In the folding mast of our drone, a coil spring pushes a cross pin down into its latch. Something has to hold the spring's upper end and keep the spring straight. That is your part, 100 a year.

The mast is two upright plates, 2 mm thick, 14 mm wide and 10 mm apart inside. Heights are from the mast's fold axis. The latch pin is 4 mm thick, with its centre at 11 mm; a thumb lifts it to 14.5 mm. The spring stands on it, in the middle between the plates. It is 6.5 mm outside and 5.3 mm inside, and its upper end belongs at 35 mm. Both plates have 3.2 mm holes on their centreline at 38.5 and 45.5 mm.

The spring pushes with less than 20 N. Cables run along the edges of the plates, so nothing may stick out there. It gets wet.

This piece can do a second job. It lies between two thin plates, so if it fills the gap it also ties them together. I mill it from 6061 aluminium, which anodises well for wet use and is ample for 20 N.

The body is 10 mm thick to match the gap, 12 mm wide, so it stays 1 mm inside each edge of the plates, and 14 mm high from the spring's end upward. Two M3 threads run right through it at the plates' holes. Each takes a screw from either side, and two screws in a row keep the seat from turning.

A round peg, 4.8 mm thick, points down into the spring's 5.3 mm bore. It is 14 mm long and guides most of the 22 mm spring. Its tip stands at 21 mm. The lifted pin's top reaches 14.5 + 2 = 16.5 mm, so 4.5 mm remains and the peg never blocks the latch.

The model, in OpenSCAD:

```openscad
// Spring seat. z points up from the body's underside, 35 mm above the mast's fold axis; x runs across the gap.

$fn = 96;

MAST_GAP = 10;
MAST_W = 14;
SEAT_Z = 35;
SEAT_H = 14;
SEAT_SCREWS = [for (s = [-1, 1]) SEAT_Z + SEAT_H / 2 + s * 3.5];
eps = 0.01;


// A hole of diameter d along x, through the gap's width at height z.
module hole(d, z) {
    translate([0, 0, z])
        rotate([0, 90, 0])
            cylinder(d = d, h = MAST_GAP + 2 * eps, center = true);
}


difference() {
    union() {
        translate([-MAST_GAP / 2, -(MAST_W - 2) / 2, 0])
            cube([MAST_GAP, MAST_W - 2, SEAT_H]);
        translate([0, 0, -14])
            cylinder(r = 2.4, h = 14 + eps);  // guides the latch spring
    }
    for (z = SEAT_SCREWS)
        hole(3, z - SEAT_Z);
}
```
